Round the lens of an indoor camera we want a ring that hides the gap and protects the glass from fingers. Work from the lens axis and from the ring's seat in the frame (0), counting forward.

The seat is a round pocket of 13.7 mm. The front panel ahead of it has a 13.8 mm hole and its surface is at 3.8 mm. The lens barrel is 10 mm in diameter up to 3.0 mm, then 7 mm up to 3.85; the glass bulges to 4.3. Focusing moves the barrel slightly, so leave 0.5 mm ahead of its shoulder. The lens sees 115° across.

A hand-swung cover passes in front, with an inside radius of 23.9 mm about an upright axis 18.2 mm behind the seat. It must not touch. Reflections into the lens spoil night pictures. We use 300,000 a year.

The ring must be dark and hard enough for fingers, so I mould it in black polycarbonate. The pigment is carbon black, because some dyed blacks let infrared through, and the mould is matt at the front face and the flare, because a polished black still glints. It is 13.6 mm across and drops into the pocket with 0.05 mm all round. The panel's hole is wider than the ring and can't hold it, so it is glued to the seat, with a low-fogging glue that leaves no haze on the lens. The parting line and gate are at its foot, hidden behind the panel.

It stands 4.6 mm high: 0.3 mm beyond the glass, so a flat hand touches the ring first. A fingertip still reaches the glass: one of 8 mm radius sinks 8 − √(8² − 4.15²) = 1.2 mm into the opening, 0.9 mm too far. A ring 0.9 mm higher would hit the cover, and an opening small enough to hold the finger off, 2 × √(8² − 7.7²) = 4.3 mm, would cut into the wide view, so the ring alone can't meet this need. The shut cover does keep fingers off: I ask the writer of the user's leaflet to say to shut it before handling the head, and to wipe prints off with a soft cloth. The front edge is bevelled to 6.1 mm radius. There the cover passes at √(23.9² − 6.1²) − 18.2 = 4.9 mm, which leaves 0.3 mm.

The 10.8 mm bore clears the barrel by 0.4 mm. A lip 1 mm thick closes the front down to 7.7 mm, round the 7 mm nose, and starts 0.6 mm ahead of the barrel's shoulder for focusing. The opening flares to 8.3 mm at the face, to keep the lip's edge away from the wide view.

While the cover is open, the glass stays within a fingertip's reach, and I find no cure for that within this brief. The lead engineer must choose: accept prints that wipe off, which I advise, or put a clear pane ahead of the lens, which would need a roomier cover and add reflections at night.

The model, in FreeCAD:

```python
"""Bezel, of polycarbonate with carbon black, matt at face and flare, glued to the frame's seat."""

import FreeCAD as App
import Part
from FreeCAD import Vector

BEZEL_D = 13.6
BEZEL_Y = -22.8
APERTURE = 8.3
BEZEL_SEAT = -18.2
LENS_D = 10


def turned(*outline):
    """The solid that an outline of (radius, height) sweeps about z."""
    points = [Vector(radius, 0, height) for radius, height in outline]
    face = Part.Face(Part.makePolygon(points + points[:1]))
    return face.revolve(Vector(0, 0, 0), Vector(0, 0, 1), 360)


r, bore, high = BEZEL_D / 2, LENS_D / 2 + 0.4, BEZEL_SEAT - BEZEL_Y

result = turned(
    (bore + 0.05, 0),
    (r, 0),
    (r - 0.05, high - 0.5),
    (r - 0.7, high),
    (APERTURE / 2, high),
    (APERTURE / 2 - 0.3, high - 0.5),
    (APERTURE / 2 - 0.3, high - 1),
    (bore, high - 1),
)
Part.show(result)
```
